At the top right rear of a 3D printer's frame, a short arm has to reach forward from the rear post and hold the right-hand end of the cross rail from which the powder hopper hangs. Post and rail are both 50 × 50 mm tube of 3 mm wall and end level at the top; measured forward from the post's front face, the rail is centred at 173 mm and butts against the arm's inner side, in line with the post's inner face, while the hopper's back stands at 207 mm and fills the space beyond. A full hopper weighs about 100 kg, of which up to half, 500 N, can come down at this end of the rail; the machine stands indoors, and we build 300 a year.

The arm can't run on to the front post, because the hopper is in the way. So it's a cantilever, sawn square from the same 50 × 50 × 3 mm S235 tube as its neighbours and welded to the post by its end.

I make it 198 mm long. That is 173 mm to the middle of the rail plus half the rail's width, so the whole end of the rail has a wall to be welded to. It leaves 9 mm to the hopper.

The load bends it most at the post: 500 N × 173 mm = 86,500 N mm. Over the tube's 7,800 mm³ or so that is 11 MPa, far below the 235 MPa at which this steel yields. A thinner wall would do for strength, but it would add another tube to stock for one short piece.

Both joints are welds, so the tube has no holes. It's powder-coated with the finished frame.

CAD program (build123d, mm):

```python
"""Top stub: the arm, drawn about its own centre line from its free front end at y = 0 back to the post's front face at y = 198.
TUBES gives the frame's tubes by their places in the machine."""

import math
from build123d import *

TUBE = 50
TUBE_WALL = 3
TUBE_R = 5
HALF = TUBE / 2
POST_L, POST_R, POST_F, POST_B, BAY_POST = -665, 795, 77, 743, 243  # centre lines
IN_L, IN_R, IN_F, IN_B = POST_L + HALF, POST_R - HALF, POST_F + HALF, POST_B - HALF
FRAME_F, FRAME_B, BAY_WALL = POST_F - HALF, POST_B + HALF, BAY_POST - HALF
BASE_TOP = 102
WAIST_TOP = 1027
LINTEL_TOP = 1523
FRAME_TOP = 1825
BASE_RAIL, WAIST_RAIL, LINTEL_RAIL, TOP_RAIL = BASE_TOP + HALF, WAIST_TOP - HALF, LINTEL_TOP - HALF, FRAME_TOP - HALF
DOOR_POSTS, DECK_RAILS, BEARERS = (-493, 518), (-BAY_POST, BAY_POST, 705), (-400, 200)
HOPPER_BEAM_X, HOPPER_RAIL_Y = 266, 545
ADD = Mode.ADD
CUT = Mode.SUBTRACT
EAST = (1, 0, 0)
REAR = (0, 1, 0)
UP = (0, 0, 1)
AXES = {"x": EAST, "y": REAR, "z": UP}


def across(axis, at):
    """The sketch plane square to an axis. Its coordinates are (y, z), (x, z) or (x, y)."""
    return {"x": Plane.YZ.offset(at), "y": Plane.XZ.offset(-at), "z": Plane.XY.offset(at)}[axis]


def outline(plane, points):
    """A sketch of a polygon; a third number rounds that corner."""
    corners = []
    for before, here, after in zip([points[-1], *points], points, [*points[1:], points[0]]):
        at = Vector(*here[:2])
        if len(here) < 3:
            corners.append([at])
            continue
        a, b = (Vector(*before[:2]) - at).normalized(), (Vector(*after[:2]) - at).normalized()
        half = math.acos(a.dot(b)) / 2
        leg = here[2] / math.tan(half)
        corners.append([at + a * leg, at + (a + b).normalized() * (here[2] / math.sin(half) - here[2]), at + b * leg])
    edges = [Edge.make_three_point_arc(*c) for c in corners if len(c) > 1]
    edges += [Edge.make_line(c[-1], n[0]) for c, n in zip(corners, [*corners[1:], corners[0]]) if (c[-1] - n[0]).length > 1e-6]
    return plane * Face(Wire(edges))


def prism(axis, start, end, points, mode=ADD):
    extrude(outline(across(axis, start), points), amount=end - start, dir=AXES[axis], mode=mode)


def rect(u0, u1, v0, v1, r=0):
    return [(u, v, r) if r else (u, v) for u, v in ((u0, v0), (u1, v0), (u1, v1), (u0, v1))]


def about(u, v, wide, high=None, r=0):
    return rect(u - wide / 2, u + wide / 2, v - (high or wide) / 2, v + (high or wide) / 2, r)


def grid(us, vs):
    return [(u, v) for u in us for v in vs]


def wider(span, by):
    return span[0] - by, span[1] + by


TUBES = {
    "Front post": ("z", BASE_TOP, FRAME_TOP, grid((POST_L, POST_R), [POST_F])),
    "Rear post": ("z", BASE_TOP, FRAME_TOP, grid((POST_L, POST_R), [POST_B])),
    "Front bay post": ("z", BASE_TOP + TUBE, WAIST_TOP - TUBE, grid((-BAY_POST, BAY_POST), [POST_F])),
    "Rear bay post": ("z", BASE_TOP + TUBE, WAIST_TOP - TUBE, grid((-BAY_POST, BAY_POST), [POST_B])),
    "Door post": ("z", WAIST_TOP, FRAME_TOP - TUBE, grid(DOOR_POSTS, [POST_F])),
    "Left front rail": ("x", IN_L, -BAY_WALL, grid([POST_F], (BASE_RAIL, WAIST_RAIL))),
    "Right front rail": ("x", BAY_WALL, IN_R, grid([POST_F], (BASE_RAIL, WAIST_RAIL))),
    "Lower rear rail": ("x", IN_L, IN_R, grid([POST_B], (BASE_RAIL, WAIST_RAIL))),
    "Upper rear rail": ("x", IN_L, IN_R, grid([POST_B], (LINTEL_RAIL, TOP_RAIL))),
    "Front top rail": ("x", IN_L, IN_R, [(POST_F, TOP_RAIL)]),
    "Lintel": ("x", *wider(DOOR_POSTS, -HALF), [(POST_F, LINTEL_RAIL)]),
    "Hopper rail": ("x", HOPPER_BEAM_X + HALF, IN_R, [(HOPPER_RAIL_Y, TOP_RAIL)]),
    "Side rail": ("y", IN_F, IN_B, grid((POST_L, POST_R), [WAIST_RAIL])),
    "Deck rail": ("y", IN_F, IN_B, grid(DECK_RAILS, [WAIST_RAIL])),
    "Top beam": ("y", IN_F, IN_B, grid((POST_L, HOPPER_BEAM_X), [TOP_RAIL])),
    "Top stub": ("y", HOPPER_RAIL_Y - HALF, IN_B, [(POST_R, TOP_RAIL)]),
    "Optics bearer": ("y", FRAME_F, FRAME_B, grid(BEARERS, [LINTEL_TOP + HALF])),
}


def square_tube(axis, length, side=TUBE):
    prism(axis, 0, length, about(0, 0, side, r=TUBE_R))
    prism(axis, 0, length, about(0, 0, side - 2 * TUBE_WALL, r=TUBE_R - TUBE_WALL), CUT)


def frame_tube(name):
    axis, start, end, _ = TUBES[name]
    square_tube(axis, end - start)


with BuildPart() as p:
    frame_tube("Top stub")

result = p.part
```
